A pool robot scrubs tile and liner with a soft brush 231 mm long, turning at 41 rpm in chlorinated water. It fits a 64 mm tube that has four lengthwise ribs, 1.2 mm high, 5.4 mm wide at the foot and 1.6 mm at the crest, at 45° to its gate mark, and at one end, a quarter turn from that mark, two lips 24 mm long, 1.2 mm wide and 1 mm high; the drive can put 3 N m into it. The tracks beside it have a radius of 42.5 mm and must still reach the floor when about 1.15 N rests on the brush, its share by length of the 1.5 N on a roller that also carries a 70 mm brush, yet the brush has to reach at least 5 mm beyond them, inside an arch of 57.5 mm radius. Production is 30,000 a year.

The brush must reach past the tracks and then give way under almost nothing, so it has thin fins in soft TPE. They reach 54 mm radius and taper from 0.9 to 0.65 mm. At about 2.5 MPa stiffness, a row 19.4 mm high buckles near 0.15 N. With four or five of the 22 rows on the floor, about 0.7 N starts them bending; a test must show that 1.15 N folds them far enough.

Slits 2 mm wide cut each row into six or seven tongues that follow uneven tile. They are staggered from row to row, so they leave no strip unbrushed; only the last 1 mm at each end has no fins.

The sleeve is 2.75 mm thick and moulded 0.3 mm tight on the tube. Grooves over the four ribs are to take the torque: 3 N m is 23 N a rib. But the ribs' flanks lean 55° from the radius, so without friction this would push the sleeve outward with 33 N a rib, and its stretch holds it down with only about 11 N. Friction must do the rest: a test under water must show that the sleeve doesn't climb over the ribs at 3 N m. Notches for the lips are cut at both ends, and two shallow grooves clear the gate mark, so the brush goes on either way round. It is injection moulded, in jaws that open radially.

CAD program (CadQuery, mm):

```python
"""Rear brush."""

import cadquery as cq

SIDES = (1, -1)
GATE_ROOM = 0.6  # left over a gate's vestige where another piece seats or runs
BRUSH_R = 54
TUBE_D = 64
TUBE_X = 151
TUBE_RIB_W, TUBE_RIB_H, TUBE_RIBS = 3, 1.2, 4
TUBE_GATE = 8  # its width; a groove in the brush clears it
SLEEVE, SLEEVE_GRIP = 2.6, 0.3  # the brushes are stretched onto their tubes
CENTRE_BRUSH_X = 80
REAR_ROWS = 22
FIN_ROOT = 0.95
FIN_TIP = 0.65
FIN_SLIT = 2
TUBE_L = TUBE_X + CENTRE_BRUSH_X
TUBE_LIP = (1, 1.2, 24)  # height, width and length of the two lips that keep the brushes on


def star(points, count, start, z, length):
    """A polygon repeated around the z axis, extruded upwards from z."""
    wire = cq.Wire.makePolygon([cq.Vector(x, y, 0) for x, y in points], close=True)
    return (
        cq.Workplane("XY", origin=(0, 0, z))
        .polarArray(0, start, 360, count)
        .eachpoint(lambda loc: wire.moved(loc), True)
        .extrude(length)
    )


def tube_ribs(length, grow=0):
    r, w = TUBE_D / 2, TUBE_RIB_W / 2 + grow
    profile = [
        (r - 0.6, -w - TUBE_RIB_H - 0.7),
        (r + TUBE_RIB_H + grow, -w + 0.7),
        (r + TUBE_RIB_H + grow, w - 0.7),
        (r - 0.6, w + TUBE_RIB_H + 0.7),
    ]
    return star(profile, TUBE_RIBS, 45, -length / 2, length)


def brush(length, rows, cuts):
    """A sleeve with rows of fins, each row slit at its cuts; neighbouring rows alternate between the two lists of cuts."""
    r, (lip_h, lip_w, lip_l) = TUBE_D / 2 + SLEEVE, TUBE_LIP
    fin = [
        (r - 4, -FIN_ROOT / 2),
        (BRUSH_R + 1, -FIN_TIP / 2),
        (BRUSH_R + 1, FIN_TIP / 2),
        (r - 4, FIN_ROOT / 2),
    ]

    part = cq.Workplane("XY").cylinder(length, r)
    for k, row in enumerate(cuts):
        ends = [-length / 2, *row, length / 2]
        for a, b in zip(ends, ends[1:]):
            part = part.union(
                star(fin, rows // len(cuts), 360 * k / rows, a + FIN_SLIT / 2, b - a - FIN_SLIT)
            )
    part = part.intersect(cq.Workplane("XY").cylinder(length + 2, BRUSH_R))

    part = part.cut(cq.Workplane("XY").cylinder(length + 2, (TUBE_D - SLEEVE_GRIP) / 2))
    part = part.cut(tube_ribs(length, 0.1))

    # over the tube's gate, either way round
    gate = (
        cq.Workplane("XY")
        .cylinder(length, TUBE_D / 2 + GATE_ROOM)
        .intersect(cq.Workplane("XY").box(80, TUBE_GATE, 2 * length))
    )
    part = part.cut(gate)

    for s in SIDES:
        lip = (
            cq.Workplane("XY", origin=(0, 0, s * (length - lip_w) / 2))
            .cylinder(lip_w, TUBE_D / 2 + lip_h + 0.2)
            .intersect(cq.Workplane("XY").box(lip_l + 0.4, 80, 2 * length))
        )
        part = part.cut(lip)
    return part


result = brush(TUBE_L, REAR_ROWS, ((-77, -38.5, 0, 38.5, 77), (-96, -58, -19, 19, 58, 96)))
```
